Background: an outrunner motor lifts a spraying drone. This is its fixed part, which holds windings and bearings. Heights are from the flat roof on which it stands.

Needs:
- Roof: a strip along x, 30 mm wide. Four M4 screws from below at (±20, ±9) mm from the axis. Leads pass down through it at (-36, 0) mm.
- Stator: bore 60 mm, 20 mm high, lower face at 14 mm, bonded on. Its windings start at radius 33.5 mm and hang 4.5 mm below it.
- Shaft: 12 mm, in two 6001 bearings (28 × 8 mm) at heights 4 to 12 and 28 to 36. A circlip under the lower one pulls it upward. The upper one floats on a wave washer 1.4 mm high.
- Turning magnet ring: 104 mm outside, lower edge at 12 mm.
- Thrust 220 N upward; torque 9 N·m at peak.
- Open to air and splashes. 6,000 a year.

Stator and bearings must share one axis, or the air gap varies. One aluminium casting carries them all. Only the seats and the bore between the bearings are turned, and the screw holes tapped; the rest stays as cast.

The bearings sit in a central tube with 28.02 mm bores. Thrust pulls the lower bearing up, so its seat ends in a shoulder above it. The upper seat is open at the top, with a shoulder 1.4 mm below the bearing for the wave washer.

A second, wider tube carries the stator on a 59.96 mm seat, which leaves room for adhesive. The stator stands on a 2 mm ledge that stays inside the windings.

From there a thin dish runs outward and up, and ends 1.5 mm below the magnet ring. It shields the windings from most splashes from below. Of eight slots on a 36 mm radius, six let air in and one passes the leads; the roof covers the last. The six open ones lie right under the windings and let some splashes in, so the windings need a waterproof varnish.

Four bosses are tapped M4. At 22 mm from the axis, each screw takes 9 / (4 × 0.022) = 102 N of the peak torque.

CAD program (CadQuery, mm):

```python
"""Motor base. The roof on which it stands is at z = 26."""

import cadquery as cq

STOCK = 0.4
MOUNT_H = 26
PHASE_X = -36
MOTOR_SCREWS = [(x, y) for x in (-20, 20) for y in (-9, 9)]
STATOR_BORE = 60
STATOR_Z = 40
STATOR_H = 20
BEARING_D = 28
BEARING_W = 8
BEARING_ZS = (30, 54)
BASE_TOP, BEARING_SEAT_D, PRELOAD_H = BEARING_ZS[1] + BEARING_W, BEARING_D + 0.02, 1.4  # seats H7; the upper ring floats on a wave washer


def spin(profile):
    """Revolves a profile of (radius, height) about the z axis."""
    return cq.Workplane("XZ").polyline(profile).close().revolve(360, (0, 0, 0), (0, 1, 0))


BASE_DISH = [(0, MOUNT_H), (40, MOUNT_H), (50, 34), (50.2, 36.5)]


def motor_base_casting():
    seat, bore, top = STATOR_BORE / 2, BEARING_D / 2, STATOR_Z + STATOR_H
    body = spin([
        (bore - STOCK, MOUNT_H), *BASE_DISH[1:], (48.2, 36.5), (48, 35), (39.3, 28.2), (32.4, 28.2),
        (32, STATOR_Z + STOCK), (seat + 0.7, STATOR_Z + STOCK), (seat + 0.3, top), (27.8, top),
        (27, 28.5), (17.8, 28.5), (17, BASE_TOP), (bore - STOCK, BASE_TOP),
        (bore - 0.8, BEARING_ZS[1] - PRELOAD_H + STOCK), (12, BEARING_ZS[1] - PRELOAD_H + STOCK),
        (11.5, BEARING_ZS[0] + BEARING_W - STOCK), (bore - 0.9, BEARING_ZS[0] + BEARING_W - STOCK),
    ])
    # the feet of the walls
    body = body.edges(cq.selectors.BoxSelector((-33, -33, 28), (33, 33, 29), boundingbox=True)).fillet(1)

    bosses = cq.Workplane("XY", origin=(0, 0, 28)).pushPoints(MOTOR_SCREWS).circle(11.5 / 2).extrude(6, taper=3)
    slots = (
        cq.Workplane("XY", origin=(0, 0, MOUNT_H))
        .placeSketch(cq.Sketch().parray(-PHASE_X, 0, 360, 8).rect(5.6, 16).reset().vertices().fillet(2.5))
        .extrude(31 - MOUNT_H, taper=-3)
    )
    return body.union(bosses).cut(slots)


seat, bore = (STATOR_BORE - 0.04) / 2, BEARING_SEAT_D / 2
stator_seat = spin([(seat, STATOR_Z), (36, STATOR_Z), (36, 61), (seat - 1.5, 61), (seat, STATOR_Z + STATOR_H - 0.5)])
bearing_seats = spin([
    (0, MOUNT_H), (bore + 0.5, MOUNT_H), (bore, MOUNT_H + 0.5), (bore, BEARING_ZS[0] + BEARING_W),
    (12.5, BEARING_ZS[0] + BEARING_W), (12.5, BEARING_ZS[1] - PRELOAD_H), (bore, BEARING_ZS[1] - PRELOAD_H),
    (bore, BASE_TOP - 0.5), (bore + 0.5, BASE_TOP), (0, BASE_TOP),
])
screw_holes = cq.Workplane("XY", origin=(0, 0, MOUNT_H)).pushPoints(MOTOR_SCREWS).circle(4 / 2).extrude(35 - MOUNT_H)

result = motor_base_casting().cut(stator_seat).cut(bearing_seats).cut(screw_holes)
```
